This upright wall closes one side of a filter bay inside an air shower's side case and keeps air at up to 700 Pa out of the cable chase or empty cell next to it. It stands between two decks 1,100 mm apart and between the case's back skin and chamber wall, which are 248 mm apart, and a filter seat is welded across the bay between two such walls. The chamber wall goes on last, after which a welder reaches the joint only from inside the bay, through an opening of 626 x 1,022 mm; a recess round that opening leaves 26.5 mm free beside the partition, paint doesn't get into the neighbouring cell, and 1,600 are needed a year.

A flat wall that must be welded along four edges needs a flange on each, so I cut it from 1.0 mm galvanised sheet and fold it. Zinc protects the side that faces the unpainted cell.

The flanges are 25 mm. Those at top, bottom and back turn away from the bay and are welded while the case's front is still open. The front one turns the other way, into the bay: once the chamber wall is on, the welder can't get behind the partition, and only a flange inside the bay can be reached through the opening. It stands 24 mm into the bay, which leaves 2.5 mm to the recess.

The sheet has no holes, so only its seams and the 2 mm corner reliefs have to be caulked. If it spanned the full 248 mm without help from the filter seat, 700 Pa would stress it to 6 x (0.0007 x 248² / 8) / 1.0² = 32 MPa, so no rib is needed.

The part in CadQuery (millimetres):

```python
"""Partition. The front flange is turned into the bay, where the welder reaches it through the nozzle panel's opening."""

import cadquery as cq

LENGTH = 2000
CASE = 250  # thickness of a side case
SHEET = 1.0
FLANGE = 25  # welding flange of decks, partitions and roof
BLOWER_DECK, UPPER_DECK = 590, 1690  # floor and ceiling of the filter bays
DECK = (LENGTH - 2 * SHEET, CASE - 2 * SHEET)
BAY = (740, UPPER_DECK - BLOWER_DECK)

side, bend = DECK[1] / 2, 2 * SHEET
end = BAY[1] / 2

# front and rear flanges, turned opposite ways
partition = (
    cq.Workplane("XZ")
    .moveTo(-side, FLANGE)
    .lineTo(-side, bend)
    .tangentArcPoint((bend - side, 0), relative=False)
    .lineTo(side - bend, 0)
    .tangentArcPoint((side - SHEET, -SHEET), relative=False)
    .lineTo(side - SHEET, SHEET - FLANGE)
    .lineTo(side, SHEET - FLANGE)
    .lineTo(side, SHEET - bend)
    .tangentArcPoint((side - bend, SHEET), relative=False)
    .lineTo(bend - side, SHEET)
    .tangentArcPoint((SHEET - side, bend), relative=False)
    .lineTo(SHEET - side, FLANGE)
    .close()
    .extrude(end - bend, both=True)
)

# lower and upper flanges
channel = (
    cq.Workplane("YZ")
    .moveTo(-end, FLANGE)
    .lineTo(-end, bend)
    .tangentArcPoint((bend - end, 0), relative=False)
    .lineTo(end - bend, 0)
    .tangentArcPoint((end, bend), relative=False)
    .lineTo(end, FLANGE)
    .lineTo(end - SHEET, FLANGE)
    .lineTo(end - SHEET, bend)
    .tangentArcPoint((end - bend, SHEET), relative=False)
    .lineTo(bend - end, SHEET)
    .tangentArcPoint((SHEET - end, bend), relative=False)
    .lineTo(SHEET - end, FLANGE)
    .close()
    .extrude(side - bend, both=True)
)

result = partition.union(channel)
```
